This is the chest and belly of a stage robot, seen close up: no fasteners may show, and shallow lines should suggest a body. Heights are from the shoulder axis and depths forward from the middle plane, where a back shell meets it; a frame plate with its front at 46 mm takes M4 screws from behind at (±45, +15), (±82, -45) and (±28, -262), and wiring reaches forward to 80 mm. It must clear 79 mm shoulder drums on the axis, the shoulder yokes and covers that turn about it from 143 mm out and up to 63 mm from the axis, side vents at the seam from -192 to -95, 20 mm lifting seats at ±88 on top and hip drives that reach up to -341 at the seam and 44 mm forward at -382, and it borders a collar at +80, which dips to +46 in front, and a 154 mm wide belt panel from -337 to -282; 500 a year.

A large visible skin with hidden fixings calls for a moulding. I use painted PC-ABS with a 2.5 mm wall. The shell is 525 mm high, 284 wide and 104 deep. It is widest at the seam and narrows forward with 1° of draft, so it leaves a mould that opens front to back.

Six hollow posts reach back to the frame plate. Each has a brass M4 insert melted into its tip, and the screws come from behind, so the chest shows none. But at its root a post is about 2.8 mm thick, where a visible 2.5 mm wall bears 1.5 mm, so the face will sink over all six. A post that holds the insert and widens toward its root, to leave the mould, can't be that thin, so I have these spots filled and sanded flat before painting: 3000 a year, by hand.

The openings at the seam are half shapes that open backward. Round the shoulder drums the hole is 81 mm, 1 mm clear all round. Below the drums the flanks stand at most 142 mm out, which leaves a turning yoke about 1.1 mm and its cover 1.5 mm. At 143 mm they would have only 0.3 and 0.5 mm, and a moulding this wide can spread by more. I ask the back shell's designer to bring its flanks in by the same 1 mm, so that the seam stays flush. Collar and belt panel get a 0.6 mm gap.

The chest arch, belly creases and groin line are grooves 1.2 mm deep with bevelled sides, open toward the front, so they need no slides. The wall under them is down to about 1.3 mm, which is acceptable in a cover that carries no load.

The part in build123d (millimetres):

```python
"""Front shell. z is the height over the ground, with the shoulder axis at SHOULDER_Z; y = 0 is the middle plane, and the front looks toward -y."""

import math
from bisect import bisect
from dataclasses import dataclass, replace
from functools import cache
from itertools import accumulate
from build123d import *

NECK_Z = 1425
SHOULDER_Z = 1330
WALL, SEAM, BAND = 2.5, 0.6, 0.45  # covers; BAND: the share of the width between their two creases
DRAFT, PIN_DRAFT, SHUT_OFF = (math.tan(math.radians(angle)) for angle in (1, 0.6, 3.5))
UNIT = {"x": Vector(1, 0, 0), "y": Vector(0, 1, 0), "z": Vector(0, 0, 1)}
FAR = 400


def spot(axis, along, u, v):
    """A point of a sketch square to that axis. Sketches read (y, z) on x, (x, z) on y and (x, y) on z."""
    return Vector(*{"x": (along, u, v), "y": (u, along, v), "z": (u, v, along)}[axis])


def both(*spots):
    """The spots and their mirror images across u = 0."""
    return tuple((s * u, *rest) for u, *rest in spots for s in (1, -1))


def closed(runs):
    """A face from (start, middle or None, end) corners, joined by straight lines."""
    edges = []
    for (a, m, b), (c, _, _) in zip(runs, runs[1:] + runs[:1]):
        if m is not None:
            edges.append(Edge.make_three_point_arc(a, m, b))
        if (c - b).length > 1e-6:
            edges.append(Edge.make_line(b, c))
    return Face(Wire(edges))


def outline(*corners):
    """A polygon of (u, v) or (u, v, corner radius)."""
    points, runs = [Vector(c[0], c[1]) for c in corners], []
    for k, (p, c) in enumerate(zip(points, corners)):
        if len(c) == 2 or not c[2]:
            runs.append((p, None, p))
            continue
        a, b = (points[k - 1] - p).normalized(), (points[(k + 1) % len(points)] - p).normalized()
        half = math.acos(a.dot(b)) / 2
        runs.append((p + a * (c[2] / math.tan(half)), p + (a + b).normalized() * (c[2] / math.sin(half) - c[2]), p + b * (c[2] / math.tan(half))))
    return closed(runs)


def symmetric(*corners):
    """A polygon from its half on +u."""
    return outline(*corners, *((-c[0], *c[1:]) for c in reversed(corners) if c[0]))


def lobes(*circles):
    """The tangent outline round circles (u, v, r), anticlockwise; a negative r is a hollow bend."""
    normals, runs = [], []
    for (u, v, r), (u2, v2, r2) in zip(circles, circles[1:] + circles[:1]):
        normals.append(math.atan2(v2 - v, u2 - u) - math.acos((r - r2) / math.hypot(u2 - u, v2 - v)))
    for k, (u, v, r) in enumerate(circles):
        a, b = normals[k - 1], normals[k]
        sweep = (b - a) % math.tau if r > 0 else -((a - b) % math.tau)
        runs.append(tuple(Vector(u + r * math.cos(t), v + r * math.sin(t)) for t in (a, a + sweep / 2, b)))
    return closed(runs)


def box(u0, u1, v0, v1, r=0):
    return outline((u0, v0, r), (u1, v0, r), (u1, v1, r), (u0, v1, r))


def disc(d, u=0, v=0):
    return Face(Wire.make_circle(d / 2, Plane((u, v, 0))))


def slot(u0, v0, u1, v1, width):
    return lobes((u0, v0, width / 2), (u1, v1, width / 2))


def grown(face, by):
    return Face(face.outer_wire().offset_2d(by))


def sketch_plane(axis, along):
    return Plane(spot(axis, along, 0, 0), x_dir=spot(axis, 0, 1, 0), z_dir=UNIT[axis] * (-1 if axis == "y" else 1))


def prism(axis, a, b, face):
    return Solid.extrude(sketch_plane(axis, a) * face, UNIT[axis] * (b - a))


def rod(axis, a, b, d, u=0, v=0):
    return Solid.make_cylinder(d / 2, abs(b - a), Plane(spot(axis, min(a, b), u, v), z_dir=UNIT[axis]))


def pocket(axis, a, b, *faces):
    add([prism(axis, a, b, f) for f in faces], mode=Mode.SUBTRACT)


def keep(axis, face):
    add(prism(axis, -FAR, FAR, face), mode=Mode.INTERSECT)


TAPPING = 2.9


@dataclass(frozen=True)
class Screws:
    """Equal screws along an axis. Their heads bear at `head` and look toward `way`; `grip` of clearance hole lies under them."""
    m: float
    length: float
    axis: str
    way: int
    head: float
    grip: float
    spots: tuple
    sunk: bool = False  # countersunk, with the top of the head at `head`
    button: bool = False

    @property
    def size(self):
        return f"{'M' * (self.m != TAPPING)}{self.m}x{self.length}"

    @property
    def kind(self):
        return ("Tapping screw", "TAPPING") if self.m == TAPPING else ("Countersunk screw", "ISO10642") if self.sunk else ("Button screw", "ISO7380") if self.button else ("Screw", "ISO4762")

    def rods(self, d, low, high):
        return [rod(self.axis, self.head + self.way * low, self.head + self.way * high, d, u, v) for u, v in self.spots]

    def cones(self, d, start, end, grows=1):
        """As rods, with draft from the start on."""
        way, length = UNIT[self.axis] * self.way * (end - start), abs(end - start)
        return [Solid.make_cone(d / 2, d / 2 + grows * length * PIN_DRAFT, length, Plane(spot(self.axis, self.head + self.way * start, u, v), z_dir=way)) for u, v in self.spots]

    def raised(self, *lengths):
        """The screws as they sit on spacers of these lengths."""
        return [replace(self, head=self.head + self.way * length, spots=(at,), sunk=True) for at, length in zip(self.spots, lengths)]

    def places(self):
        return [Plane(spot(self.axis, self.head, u, v), z_dir=UNIT[self.axis] * self.way).location for u, v in self.spots]


def insert_posts(screws, reach=70):
    """Hollow columns of a shell, with the seat of a heat-set insert at their tips."""
    tip, bore = -screws.grip, screws.m + 1
    return [post.cut(mouth).cut(core) for post, mouth, core in zip(screws.cones(bore + 3.5, tip, -reach), screws.rods(bore, tip - 2 * screws.m, tip), screws.cones(bore - 0.2, tip - 2 * screws.m, -reach, -1))]


def section(z, x0, x1, y0, y1, front, back, mid, *more):
    """The outline at height z, widest at y = mid. front, back: 2 an ellipse, 3 full, 6 nearly square.
    more: how flat the band down the middle is, in front and behind (0 to 1); such a body is moulded, and has draft both ways from mid.
    After those, a step in the back: the share of the width at which it begins, and the share of the depth by which the flanks lie lower."""
    x, half, edges, flats = (x0 + x1) / 2, (x1 - x0) / 2, [], more[:2]
    for deep, power, flat, step_ in zip((y1 - mid, y0 - mid), (back, front), flats[::-1] or (0, 0), (more[2:], ())):
        brow, lean = (1 - BAND ** power) ** (1 / power), DRAFT * abs(deep) * bool(flats)
        ridge, drop = step_ or (0, 0)
        ramp = (1 - ridge) / 4

        def point(turn):
            u, v = abs(math.cos(turn)) ** (2 / power), abs(round(math.sin(turn), 12)) ** (2 / power)
            v = (v - flat * max(v - brow, 0)) / (1 - flat * (1 - brow)) * (1 - drop * min(1, max(0, (u - ridge) / ramp)))
            return Vector(x + (half - lean * v) * math.copysign(u, math.cos(turn)), mid + deep * v, z)

        shares, counts = ((1, ridge + ramp, ridge, BAND), (4, 2, 4)) if step_ else ((1, BAND), (6,))
        turns = [math.acos(share ** (power / 2)) for share in shares]
        turns += [math.pi - turn for turn in reversed(turns)]
        for a, b, count in zip(turns, turns[1:], (*counts, 3, *counts[::-1])) if flats else ((0, math.pi, 12),):
            fine = [point(a + (b - a) * k / 120) for k in range(121)]
            run = [0, *accumulate((q - p).length for p, q in zip(fine, fine[1:]))]
            spots = [(min(bisect(run, s := run[-1] * k / count) - 1, 119), s) for k in range(count + 1)]
            points = [fine[i] + (fine[i + 1] - fine[i]) * ((s - run[i]) / (run[i + 1] - run[i])) for i, s in spots]
            ways = [(point(t + 1e-7) - point(t)).normalized() * (run[-1] / count) for t in (a, b - 1e-7)]
            edges.append(Edge.make_spline(points, ways, parameters=list(range(count + 1)), scale=False))
    return Wire(edges)


def even(rows, count):
    """Rows at even steps, on curves that pass through the given ones and never overshoot them."""
    steps = [math.hypot(b[0] - a[0], max(abs(v - u) for u, v in zip(a[1:5], b[1:5]))) for a, b in zip(rows, rows[1:])]
    rates = [[(v - u) / h for u, v in zip(a, b)] for a, b, h in zip(rows, rows[1:], steps)]
    slopes = [rates[0], *([2 * p * q / (p + q) if p * q > 0 else 0 for p, q in zip(a, b)] for a, b in zip(rates, rates[1:])), rates[-1]]
    out = []
    for i in range(count):
        s, k = i * sum(steps) / (count - 1), 0
        while k < len(steps) - 1 and s > steps[k]:
            s, k = s - steps[k], k + 1
        t, h = s / steps[k], steps[k]
        out.append([(1 + 2 * t) * (1 - t) ** 2 * a + t * (1 - t) ** 2 * h * p + t * t * (3 - 2 * t) * b + t * t * (t - 1) * h * q
                    for a, b, p, q in zip(rows[k], rows[k + 1], slopes[k], slopes[k + 1])])
    return out


@cache
def body(rows, wall=0, shut=(False, False), count=22):
    """A smooth solid through rows (z, x0, x1, y0, y1, front, back, mid). With a wall: the room inside, open at the ends that aren't shut."""
    if wall:
        fine = even(rows, 300)
        low, high = rows[0][0] + wall * shut[0], rows[-1][0] - wall * shut[1]
        rows = [[r[0], *(s * min(s * q[i] - math.sqrt(wall ** 2 - (q[0] - r[0]) ** 2) for q in fine if abs(q[0] - r[0]) < wall) for i, s in ((1, -1), (2, 1), (3, -1), (4, 1))), *r[5:]]
                for r in fine if low - 1e-6 <= r[0] <= high + 1e-6]
        rows = [rows[round(k * (len(rows) - 1) / 29)] for k in range(30)]
        rows[0][0] -= 0.5 * (not shut[0])
        rows[-1][0] += 0.5 * (not shut[1])
    return Solid.make_loft([section(*r) for r in even(rows, count)])


def centred(*rows):
    """Rows (z, half width, y0, y1, front, back, mid) of a body that is symmetric about x = 0."""
    return tuple((z, -half, half, *rest) for z, half, *rest in rows)


def hollow(room, *kept):
    """Takes the room out of the piece, but for the bosses and pads that stay."""
    add(room.cut(*kept) if kept else room, mode=Mode.SUBTRACT)


FRAME_Y = 40
FRAME_PLATE = 6
HOIST_X, HOIST_Z, HOIST_SEAT = 88, 1414, 20  # two seats at the collar's edge, outside the head, take a gantry's eyebolts DIN 580 M8
HOIST_PLUGS = Screws(8, 12, "z", 1, HOIST_Z, 0, both((HOIST_X, 0)))
FRONT_SCREWS = Screws(4, 12, "y", 1, -FRAME_Y, FRAME_PLATE, both((45, 1345), (82, 1285), (28, 1068)))
# no half width passes 142, as the shoulder yokes turn from 143 out
TORSO = centred((880, 44, -44, 10, 3.4, 2.4, 0, 0.9, 0.8, 0.6, 0), (890, 62, -64, 30, 3, 2.6, 0, 0.9, 0.8, 0.6, 0), (912, 82, -85, 60, 2.6, 3, 0, 0.9, 0.8, 0.6, 0), (955, 108, -94, 100, 2.2, 3.6, 0, 0.9, 0.8, 0.59, 0.03),
                (975, 119, -96, 108, 2.1, 3.7, 0, 0.9, 0.8, 0.58, 0.05), (1000, 125, -97, 110, 2, 3.7, 0, 0.9, 0.8, 0.59, 0.06), (1050, 125, -98, 110, 2, 3.5, 0, 0.9, 0.8, 0.68, 0.09),
                (1120, 121, -100, 106, 2.1, 3.2, 0, 0.9, 0.8, 0.85, 0.16), (1170, 128, -102, 101, 2.2, 3.1, 0, 0.9, 0.6, 0.87, 0.19), (1230, 138, -104, 97, 2.4, 3, 0, 0.8, 0.3, 0.85, 0.19),
                (1270, 142, -103, 95, 2.7, 3.3, 0, 0.2, 0, 0.82, 0.17), (1320, 141, -101, 89, 2.9, 3.5, 0, 0, 0, 0.8, 0.15), (1360, 140, -94, 80, 2.9, 3.7, 0, 0, 0, 0.77, 0.12),
                (1382, 138, -86, 73, 2.8, 3.7, 0, 0, 0, 0.73, 0.08), (1395, 127, -80, 68, 2.8, 3.3, 0, 0, 0, 0.72, 0.04), (1405, 108, -72, 66, 2.5, 2.8, 0, 0, 0, 0.72, 0),
                (1415, 83, -63, 63, 2.2, 2.5, 0, 0, 0, 0.72, 0), (NECK_Z - 2.2, 59, -56, 58, 2, 2.3, 0, 0, 0, 0.72, 0))
COLLAR_Z = 1410
SHUT_BOTH = (True, True)
CHEST_ARCH = ((0, 1266.5, 14), (34, 1266, 14), (55.5, 1259.5, 12.5), (73.5, 1241.5, 9), (94, 1215, 6), (116, 1179, 2.5))
BELLY_CREASE = ((52, 1052, 1.5), (69, 1061, 3), (94, 1087, 3.5), (115, 1117, 3))
GROIN_CREASE = ((0, 913, 3.5), (20, 913, 3.5), (38, 913.5, 3.5), (56, 923, 3.5), (85, 958, 3.5), (106, 985, 2.5))
FURROW_DEPTH, FURROW_BEVEL = 1.2, 1.1


def furrow(skin, line):
    """A groove with bevelled sides in the front of a body; a line that starts in the middle runs on to the other side."""
    rows = [*((-x, z, width) for x, z, width in line[:0:-1] * (line[0][0] == 0)), *line]
    path, sections, count = Edge.make_spline([Vector(x, width, z) for x, z, width in rows]), [], 6 * len(rows)
    for k in range(count + 1):
        middle, way = (at(k / count) for at in (path.position_at, path.tangent_at))
        across = Vector(way.Z, 0, -way.X).normalized() * middle.Y / 2
        a, b = (min((p for p, _ in skin.find_intersection_points(Axis(middle + across * s, BEHIND))), key=lambda p: p.Y) for s in (1, -1))
        down, inward = Vector(BEHIND) * FURROW_DEPTH, (b - a).normalized() * min(FURROW_BEVEL, 0.35 * middle.Y)
        lift = down * -1.3 * (k in (0, count))  # it runs out at both ends
        sections.append(Wire.make_polygon([p + lift for p in (a - down - inward, a + down + inward, b + down - inward, b - down + inward)]))
    return Solid.make_loft(sections)


def collar_outline():
    return symmetric((61, 1376, 14), (76, 1401, 14), (102, COLLAR_Z), (102, 1440))


def belt_outline():
    return symmetric((0, 993), (77, 998, 18), (77, 1048, 12), (0, 1042, 300))


def vent_outline():
    """Tallest at the seam, so that both shells leave their moulds"""
    return outline((-30, 1141, 9), (0, 1138), (26, 1142, 9), (26, 1233, 12), (0, 1235), (-22, 1229, 9))


def torso_openings(by=0):
    """For the shoulder mounts, the vents, the hips and the eyebolts' seats."""
    hips = outline((-16, 860), (-16, 900), (-52, 945, 10), (0, 1013), (26, 1011, 8), (68, 971, 20), (92, 961, 30), (FAR, 940), (FAR, 860))
    seats = [rod("z", 1395, 1440, HOIST_SEAT + 2 + 2 * by, *p) for p in HOIST_PLUGS.spots]
    return [*(prism("x", -FAR, FAR, grown(face, by) if by else face) for face in (disc(81, 0, SHOULDER_Z), vent_outline(), hips)), *seats]


def torso_room():
    return body(TORSO, WALL, SHUT_BOTH, 30)


def torso_skin(sunk=0):
    return body(TORSO, sunk, count=30)


def front_furrows():
    return [furrow(torso_skin(), line) for line in (CHEST_ARCH, BELLY_CREASE, [(-x, z, width) for x, z, width in BELLY_CREASE], GROIN_CREASE)]


BEHIND = (0, 1, 0)
furrowed = True

with BuildPart() as part:
    add(torso_skin())
    keep("x", box(-FAR, -SEAM / 2, 884, COLLAR_Z - SEAM))
    for tool in front_furrows() if furrowed else ():
        add(tool, mode=Mode.SUBTRACT)
    hollow(torso_room(), *insert_posts(FRONT_SCREWS))
    pocket("y", -FAR, -20, grown(collar_outline(), SEAM), grown(belt_outline(), SEAM), slot(-37, 898, 37, 898, 17))
    add(torso_openings(), mode=Mode.SUBTRACT)

result = part.part
```
